At the lower end of a laser head, one block holds the protective window's drawer and the nozzle, and lets in shielding gas. Datum: the beam axis and the block's upper face; depths run down, x to the front; left is as seen from the front.

- Head body above: 36 mm wide, from x = −32 to +14 mm. It has M2.5 threads at x = 9 and −14 mm, 14.8 mm to each side, and brings its own seal.
- Drawer: 24 × 9.5 mm, from the front, 25 mm long, its middle 7.5 mm deep. Two M3 thumb screws, 9 mm to each side and 16.5 mm deep, hold it.
- Nozzle holder: M14 × 1 stud 6 mm long, 28 mm flange, seated 24.5 mm deep.
- Temperature probe: 3 mm, at x = −15 mm, 9 mm to the left, reaching 10 mm down.
- Argon, 0.1 bar, through an M5 fitting, must enter below the window.
- 200 N sideways, 117 mm below the nozzle's seat.
- 300 a year.

The block is mostly holes that must agree with each other, so it is milled from 6061-T6 bar; a casting would need nearly all the same cuts.

The drawer's slot leaves a 2.75 mm roof. A 0.5 mm chamfer at its mouth leads the drawer's seal in.

Gas comes up from the fitting into a cross hole drilled from the back, whose mouth a set screw closes. The hole meets the beam's bore 16.5 mm deep: above the nozzle's stud, and with 2.6 mm of metal under the slot. The gas thus starts right below the window and pushes fume away from it.

Four M2.5 screws pass through the full height, outside the slot. The push makes 200 N × 0.1415 m = 28 N·m at the upper face. The worst way is forward over the front edge, which pulls about 0.5 kN on each of the two rear screws, little for M2.5.

CAD program (build123d, mm):

```python
"""Window block, in the laser head's frame: the beam axis stands at x = -4, y = 0, the upper face at z = -49.5; z runs up, and left is -y."""

from dataclasses import dataclass
from functools import cache
from build123d import *

LEAD_IN = 0.5
PITCH = {2.5: 0.45, 3: 0.5, 4: 0.7, 5: 0.8, 6: 1, 8: 1.25, 12: 1.75}
CLEARANCE = {2.5: 2.9, 3: 3.4, 4: 4.5, 5: 5.5, 6: 6.6, 8: 9}
SUNK_HEAD = 2.24  # ISO 10642, in diameters
DRILL_POINT = 0.3  # 118 degrees, in diameters
HEAD_W = 36
HEAD_FRONT = 10
HEAD_BACK = -36
HEAD_BOTTOM = -74
HEAD_CHAMFER = 1.5
NOZZLE_X = -4
BEAM_BORE = 12
PROBE_D = 3
PROBE_L = 20
WINDOW_PROBE_AT = (-19, -9)
DRAWER_W = 24
DRAWER_H = 9.5
DRAWER_DEPTH = 25
WINDOW_Z = -57
WINDOW_BLOCK_TOP = -49.5
WINDOW_FACE = (-13, 6)
GAS_X, GAS_Z = -26, -66
FLIP = Rot(180, 0, 0)
FRONT = Rot(0, 90, 0)
BACK = Rot(0, -90, 0)


@dataclass(frozen=True)
class Holes:
    """A pattern of like holes; each place lies on the face with its z pointing out of the metal."""
    name: str
    places: list
    d: float
    depth: float
    thread: float = 0  # tapped length
    fine: float = 0  # pitch, if not coarse
    sunk: bool = False
    draw: float = 0  # of a countersink whose screw stands off its axis
    counterbore: tuple = ()  # diameter, depth
    reamed: bool = False

    pitch = property(lambda h: h.fine or PITCH[h.d])
    core = property(lambda h: round(h.d - h.pitch + 0.001, 2 if h.d < 3 else 1))
    bit = property(lambda h: h.core if h.thread else h.d)
    point = property(lambda h: DRILL_POINT * h.bit if h.bit < 12 else 0)  # larger drills are flat


def drill(*patterns):
    """Cuts hole patterns into the part that is being built."""
    for h in patterns:
        steps = [(h.d, 0), (h.d, -h.depth)]
        if 0 < h.thread < h.depth:
            steps[1:] = [(h.d, -h.thread), (h.core, -h.thread), (h.core, -h.depth)]
        if h.sunk:
            mouth = sink_d(h)
            steps[:1] = [(mouth, 0), (h.d, (h.d - mouth) / 2)]
        if h.counterbore:
            wide, deep = h.counterbore
            steps[:1] = [(wide, 0), (wide, -deep), (h.d, -deep)]
        steps[0] = (steps[0][0] + 0.2 * h.sunk, 0.1)
        tool = revolve(half_section([(0, 0.1), *steps, (0, -h.depth - h.point)]), Axis.Z, mode=Mode.PRIVATE)
        with Locations(*h.places):
            add(tool, mode=Mode.SUBTRACT)


def sink_d(holes):
    return round(SUNK_HEAD * int(holes.d) + (2 * holes.draw or 0.05), 2)


def outline(points, plane=Plane.XY):
    """A closed sketch through (x, y) or (x, y, corner radius)."""
    with BuildSketch(plane) as sketch:
        Polygon(*[p[:2] for p in points], align=None)
        for x, y, r in (p for p in points if len(p) == 3):
            fillet(sketch.vertices().sort_by_distance((x, y, 0))[0], r)
    return sketch.sketch


def half_section(points):
    """The sketch of a turned shape, through (diameter, z) or (diameter, z, corner radius)."""
    return outline([(d / 2, *rest) for d, *rest in points], Plane.XZ)


def window_screw_places(z):
    return [Pos(NOZZLE_X + x, y, z) * FLIP for x in (9, -14) for y in (14.8, -14.8)]


def drawer_screw_places(x, z):
    return [Pos(x, y, z + WINDOW_FACE[0] + 4) * FRONT for y in (9, -9)]


GAS_INLET = Pos(GAS_X, 0, HEAD_BOTTOM) * FLIP
GAS_PLUG = Pos(HEAD_BACK, 0, GAS_Z) * BACK
NOZZLE = Pos(NOZZLE_X, 0, HEAD_BOTTOM) * FLIP
NOZZLE_THREAD = Holes("nozzle thread", [NOZZLE], 14, 9, 7.5, fine=1)
WINDOW_BLOCK_HOLES = [
    Holes("beam bore", [NOZZLE], BEAM_BORE, WINDOW_BLOCK_TOP - HEAD_BOTTOM + 0.5),
    NOZZLE_THREAD,
    Holes("screw holes", window_screw_places(HEAD_BOTTOM), CLEARANCE[2.5], WINDOW_BLOCK_TOP - HEAD_BOTTOM + 0.5),
    Holes("gas inlet", [GAS_INLET], 5, 10.5, 5.5),
    Holes("gas way", [GAS_PLUG], 4, NOZZLE_X - HEAD_BACK - 3, 5.5),
    Holes("drawer threads", drawer_screw_places(HEAD_FRONT, WINDOW_Z), 3, 10, 9, counterbore=(CLEARANCE[3], 4)),
    Holes("probe well", [Pos(*WINDOW_PROBE_AT, WINDOW_BLOCK_TOP)], PROBE_D + 0.3, PROBE_L / 2 + 0.5)]


def drawer_slot(z, play=0):
    w, h = DRAWER_W / 2 - play, DRAWER_H / 2 - play
    return [(y, z + up, 3.5 - play) for y, up in ((w, h), (-w, h), (-w, -h), (w, -h))]


def cut_drawer_slot(block, z):
    """The chamfer at its mouth leads the drawer's O-ring in."""
    extrude(outline(drawer_slot(z), Plane.YZ.offset(HEAD_FRONT)), amount=-DRAWER_DEPTH, mode=Mode.SUBTRACT)
    front = next(face for face in block.faces().filter_by(Plane.YZ) if face.inner_wires())
    chamfer(front.inner_wires()[0].edges(), LEAD_IN)


def chamfered_box(x0, x1, half, corner):
    side = [(x0, half - corner), (x0 + corner, half), (x1 - corner, half), (x1, half - corner)]
    return side + [(x, -y) for x, y in side[::-1]]


def window_block_outline():
    return [(HEAD_BACK, HEAD_W / 2), *chamfered_box(HEAD_BACK, HEAD_FRONT, HEAD_W / 2, HEAD_CHAMFER)[2:6], (HEAD_BACK, -HEAD_W / 2)]


@cache
def make_window_block():
    with BuildPart() as block:
        extrude(outline(window_block_outline(), Plane.XY.offset(HEAD_BOTTOM)), amount=WINDOW_BLOCK_TOP - HEAD_BOTTOM)
        cut_drawer_slot(block, WINDOW_Z)
        drill(*WINDOW_BLOCK_HOLES)
    return block.part


result = make_window_block()
```
